- Two motor controllers must be held, and kept cool, in a sealed housing under water.
- Datum: the housing's axis; z up from the columns' tops.
- Housing tube: 172 mm bore, wet outside. It slides down over the finished stack. O-rings on the housing's base seal in the last 20 mm of its bore.
- Columns with M4 studs: 68 mm from the axis at 0, 90, 180 and 270°. The next level stands on further columns, 40 mm long.
- Controllers: 100 × 50 × 22 mm, centred on (0, 28) and (0, -28), M3 screws at x = ±45. Allow 35 W of heat from each, 3 % of what it passes.
- Leads up to 6 mm thick pass near the wall, 78.6 mm from the axis, at 54, 144, 216 and 324°. The one at 54° is 5 mm thick and carries 380 V.
- Four a year.

The tube is the nearest cold surface, so the part has to reach it all round and still let it slide. I turn a shallow dish from a 6061 disc, 171.8 mm across. That leaves 0.1 mm at the wall, which thermal paste fills.

The 4.5 mm stud holes let the dish lie 0.25 mm off the axis, and then the tube would jam. So slide the tube on dry to centre the dish, tighten the columns above it, and take the tube off again to grease the rim. On its way to the O-rings the tube's lower end passes the greased rim: stop it 30 mm below the dish, and wipe the last 20 mm of the bore clean.

The rim is 25 mm high and 3 mm thick. Less a 1 mm chamfer at each end, it offers π × 172 × 23 = 12,400 mm² to the tube, so 70 W cross the paste with about half a degree of rise. The 4 mm floor matters more: from the controllers at about 50 mm radius out to the rim it costs roughly 9 K. A thin sheet with a few contact points would do far worse.

The controllers lie inside the rim on M3 threads. Four slots of 24 × 12 mm pass the leads. They end 0.8 mm inside the rim, so its contact face stays whole. Sharp edges, only 0.3 mm from a 6 mm lead and 0.8 mm from the 5 mm one at 54°, could chafe through to 380 V, so they are rounded 0.5 mm on both faces. Beside the rim that leaves 0.3 mm of flat floor, too little for a cutter: round the upper edges there with a needle file.

The part in build123d (millimetres):

```python
"""Heat bridge. Carries the thruster controllers; its rim, greased with thermal paste, passes their heat to the wet tube. The leads pass through its slots."""

import math
from build123d import *

POD_BORE = 172
COLUMN_R = 68
BRIDGE_T, BRIDGE_H, BRIDGE_WALL, BRIDGE_PLAY, BRIDGE_WAYS = 4, 25, 3, 0.2, (54, 144, 216, 324)
BRIDGE_ROUND = 0.5                              # on the slots' edges, which the leads may touch
CONTROLLER = (100, 50, 22, 90, [(0, 28), (0, -28)])
CLEAR = {3: 3.4, 4: 4.5, 5: 5.5, 6: 6.6, 8: 9}


def polar(r, angle, about=(0, 0)):
    return (about[0] + r * math.cos(math.radians(angle)), about[1] + r * math.sin(math.radians(angle)))


def spaced(r, count, start=0):
    return [polar(r, start + 360 * k / count) for k in range(count)]


def broken(points):
    """A turned outline of (r, z) corners; a third figure chamfers that corner."""
    out = []
    for before, here, after in zip([points[-1], *points[:-1]], points, [*points[1:], points[0]]):
        if len(here) == 2:
            out.append(here)
            continue
        for other in (before, after):
            step = here[2] / math.dist(here[:2], other[:2])
            out.append((here[0] + (other[0] - here[0]) * step, here[1] + (other[1] - here[1]) * step))
    return out


def section(points):
    """The half section of a turned piece, to revolve about Z."""
    return Face(Wire.make_polygon([(r, 0, z) for r, z in broken(points)]))


def bore(points, at, way):
    """Takes the turned shape of (r, depth) corners out of the piece at each place, entering along way."""
    tool = Solid.revolve(section(points), 360, Axis.Z)
    add([Plane(p, z_dir=way).location * tool for p in at], mode=Mode.SUBTRACT)


def drilled(d, depth, at, way=(0, 0, -1)):
    bore([(0, -1), (d / 2, -1), (d / 2, depth), (0, depth)], at, way)


def level(points, z):
    return [(x, y, z) for x, y in points]


COLUMNS = spaced(COLUMN_R, 4)


def module_screws(*modules):
    return [(x + s * pitch / 2, y) for _, _, _, pitch, places in modules for x, y in places for s in (-1, 1)]


BRIDGE_R = (POD_BORE - BRIDGE_PLAY) / 2
BRIDGE_SECTION = [(0, 0), (BRIDGE_R, 0, 1), (BRIDGE_R, BRIDGE_H, 1), (BRIDGE_R - BRIDGE_WALL, BRIDGE_H), (BRIDGE_R - BRIDGE_WALL, BRIDGE_T), (0, BRIDGE_T)]

with BuildPart() as part:
    revolve(section(BRIDGE_SECTION), Axis.Z)
    drilled(CLEAR[4], BRIDGE_T + 1, level(COLUMNS, BRIDGE_T))
    drilled(3, BRIDGE_T + 1, level(module_screws(CONTROLLER), BRIDGE_T))
    with BuildSketch():
        with Locations([Pos(*polar(BRIDGE_R - 10, a)) * Rot(0, 0, a + 90) for a in BRIDGE_WAYS]):
            SlotOverall(24, 12)
    extrude(amount=BRIDGE_T, mode=Mode.SUBTRACT)
    # Round the slots' edges on both faces; the upright edges in their walls have their middles at half the floor's height.
    middles = [(e, e @ 0.5) for e in part.edges()]
    fillet([e for e, m in middles if abs(m.Z - BRIDGE_T / 2) > 1 and any(math.dist((m.X, m.Y), polar(BRIDGE_R - 10, a)) < 13 for a in BRIDGE_WAYS)], BRIDGE_ROUND)

result = part.part
```
